Back and side walls of the unit that feeds 560 V DC to a row of servo drives. 150 a year.

- Datum: the unit's middle on the panel's face; x right, y up, z out.
- Panel: M5 threads at x ±95, y −169 and 179. The unit weighs about 8 kg.
- Heat sink: 190 × 280 mm, through the panel, face at z 0. M4 threads at (18, −70), (18, 100), (±88, −133), (±88, 100).
- Two power modules, 45 × 107 mm, at (±45, 40), must touch the sink.
- End plates: outer faces at y ±159, flanges at x ±102.5. Front plate: 208 × 318 mm, back at z 90.5.
- Leaving to the right, fitted from the front: two live links 10 mm wide at y 24 and 43, backs at z 76, 8 mm from earthed metal; a 20 mm flat cable at y −110, in front of z 77.
- Neighbours: x −108.5 and 105.5.

Three sides in one piece: a U of 1.5 mm galvanised sheet, laser cut, with only two bends. The end plates are spot welded in afterwards. It is 208 mm wide and 318 mm high, and its walls stop at z 90.5 under the front plate.

- **Tabs:** the back runs on past both ends to the panel's threads. The tabs are 202 mm wide, so their cuts stay clear of the bends. Slots of 5.5 × 8 mm allow for height errors. The weight is 80 N / 4 = 20 N a screw.
- **Module windows:** 49 × 111 mm, 2 mm clear all round. Without them, 1.5 mm of steel would lie between module and sink.
- **Sink:** six 4.5 mm holes over its M4 threads, so that it is clamped to the back.
- **Right wall:** two notches open to the front. The one for the links is 45 mm wide and goes down to z 68, which keeps 8 mm to live copper. The cable's is 36 mm wide.

The part in build123d (millimetres):

```python
"""Supply case."""

import math
from build123d import *

CASE_SHEET = 1.5
STUD_D = 6
DRIVE_W = 83
MODULE_D = 92
DRIVE_Z = 946
SUPPLY_W, SUPPLY_H, SUPPLY_AT = 208, 318, (-233.5, 950)
TAB_LOW, TAB_HIGH, TAB_END, TAB_CHAMFER = 10, 20, 8, 8
MODULE_SIZE = (45, 107)
RIBBON_Z = 840
RIBBON_NOTCH = (36, 16)
BUS_Z, BUS_BAR, BUS_TOP, BUS_GAP = (974, 993), (10, 2), 76, 8
BUS_STAGGER = (0, 12)
SUPPLY_POST_X, SUPPLY_FIXING_X = (SUPPLY_W - DRIVE_W) / 2, 95
SUPPLY_STUDS = [(18, -70), (18, 100), (88, -133), (88, 100), (-88, -133), (-88, 100)]
SUPPLY_MODULES = [(-45, 40), (45, 40)]
CLEAR = {3: 3.4, 4: 4.5, 5: 5.5, 6: 6.6, 8: 9, 10: 11}  # ISO 273
CUT, MIDDLE = Mode.SUBTRACT, [(0, 0)]


def across(along, at):
    return {"x": Plane.YZ.offset(at), "y": Plane.XZ.offset(-at), "z": Plane.XY.offset(at)}[along]


def pull(sketch, span, along, mode, at=MIDDLE):
    """Extrudes the sketch over the span, and patterns it at the given places."""
    plane = across(along, 0)
    feature = extrude(sketch.sketch, amount=span[1] - span[0], dir=[float(along == a) for a in "xyz"], mode=Mode.PRIVATE)
    with Locations(*[plane.from_local_coords(tuple(p)) for p in at]):
        add(feature, mode=mode)


def about(size, middle=0):
    return middle - size / 2, middle + size / 2


def shifted(points, by):
    return [(p[0] + by[0], p[1] + by[1]) for p in points]


def pad(w, h, span, at=MIDDLE, r=0, along="z", mode=Mode.ADD):
    """Extruded rectangles, with corners of radius r."""
    with BuildSketch(across(along, span[0])) as sketch:
        if 2 * r >= min(w, h):
            SlotOverall(max(w, h), min(w, h), rotation=90 * (h > w))
        elif r:
            RectangleRounded(w, h, r)
        else:
            Rectangle(w, h)
    pull(sketch, span, along, mode, at)


def pocket(w, h, span, at=MIDDLE, r=0, along="z"):
    pad(w, h, span, at, r, along, CUT)


def boss(d, span, at=MIDDLE, along="z", mode=Mode.ADD):
    with BuildSketch(across(along, span[0])) as sketch:
        Circle(d / 2)
    pull(sketch, span, along, mode, at)


def holes(d, span, at=MIDDLE, along="z"):
    boss(d, span, at, along, CUT)


def prism(points, span, along="z", mode=Mode.ADD, radii=()):
    """An extruded outline; radii round its corners, one for each point."""
    with BuildSketch(across(along, span[0])) as sketch:
        with BuildLine():
            Polyline(*points, close=True)
        make_face()
        for r in set(radii) - {0}:
            corners = [p for p, radius in zip(points, radii) if radius == r]
            fillet([v for v in sketch.vertices() if any(math.dist((v.X, v.Y), p) < 1e-4 for p in corners)], r)
    pull(sketch, span, along, mode)


def folded(points, t, span, along, side=1, r=None):
    """Bent sheet: one face follows the points, and the metal lies to their left (side -1: right). Inside radius r, or t."""
    r, face = r or t, [Vector(*p) for p in points]
    ways = [(b - a).normalized() for a, b in zip(face, face[1:])]
    normals = [Vector(-w.Y, w.X) * side for w in ways]
    mitres = [normals[0], *((a + b) / (1 + a.dot(b)) for a, b in zip(normals, normals[1:])), normals[-1]]
    other = [p + m * t for p, m in zip(face, mitres)]
    outside = [a.cross(b).Z * side > 0 for a, b in zip(ways, ways[1:])]
    radii = [0, *(r + t * o for o in outside), 0, 0, *(r + t * (not o) for o in outside[::-1]), 0]
    prism([(p.X, p.Y) for p in face + other[::-1]], span, along, radii=radii)


def mirrored(half):
    return half + [(-y, z) for y, z in half[::-1]]


FRONT_SHEET = (MODULE_D - CASE_SHEET, MODULE_D)
DRIVE_POSTS = [(x, z - DRIVE_Z) for x, z in zip(BUS_STAGGER, BUS_Z)]
SUPPLY_BUS = (SUPPLY_POST_X, DRIVE_Z - SUPPLY_AT[1])  # shifts the places of a drive's link posts to those in this unit
SUPPLY_POSTS = shifted(DRIVE_POSTS, SUPPLY_BUS)
BUS_NOTCH = BUS_Z[1] - BUS_Z[0] + BUS_BAR[0] + 2 * BUS_GAP


def fixing_places(h, xs):
    return [(x, y) for x in xs for y in (-h / 2 - TAB_LOW, h / 2 + TAB_HIGH)]


def tabbed_back(w, low, high, corner):
    a = w / 2 - 2 * CASE_SHEET
    prism(mirrored([(a - corner, low), (a, low + corner), (a, high - corner), (a - corner, high)]), (0, CASE_SHEET))


def bus_notches(posts, span):
    pocket(BUS_NOTCH, 2 * (MODULE_D - BUS_TOP + BUS_GAP), span, [((posts[0][1] + posts[1][1]) / 2, MODULE_D)], 3, "x")
    pocket(RIBBON_NOTCH[0], 2 * RIBBON_NOTCH[1], span, [(posts[0][1] + RIBBON_Z - BUS_Z[0], MODULE_D)], 3, "x")


w = SUPPLY_W
h = SUPPLY_H
left_wall = FRONT_SHEET[0]
fixing_x = about(2 * SUPPLY_FIXING_X)
studs = SUPPLY_STUDS
modules = SUPPLY_MODULES
posts = SUPPLY_POSTS
corner = TAB_CHAMFER / 2
earths = ()

back, low, high = (0, CASE_SHEET), -h / 2 - TAB_LOW, h / 2 + TAB_HIGH
with BuildPart() as case:
    folded([(-w / 2, left_wall), (-w / 2, 0), (w / 2, 0), (w / 2, FRONT_SHEET[0])], CASE_SHEET, about(h), "y")
    tabbed_back(w, low - TAB_END, high + TAB_END, corner)
    pocket(CLEAR[5], TAB_END, back, fixing_places(h, fixing_x), CLEAR[5])
    pocket(MODULE_SIZE[0] + 4, MODULE_SIZE[1] + 4, back, modules, 3)
    holes(CLEAR[4], back, studs)
    if earths:
        holes(STUD_D, back, earths)
    bus_notches(posts, (0, w))

result = case.part
```
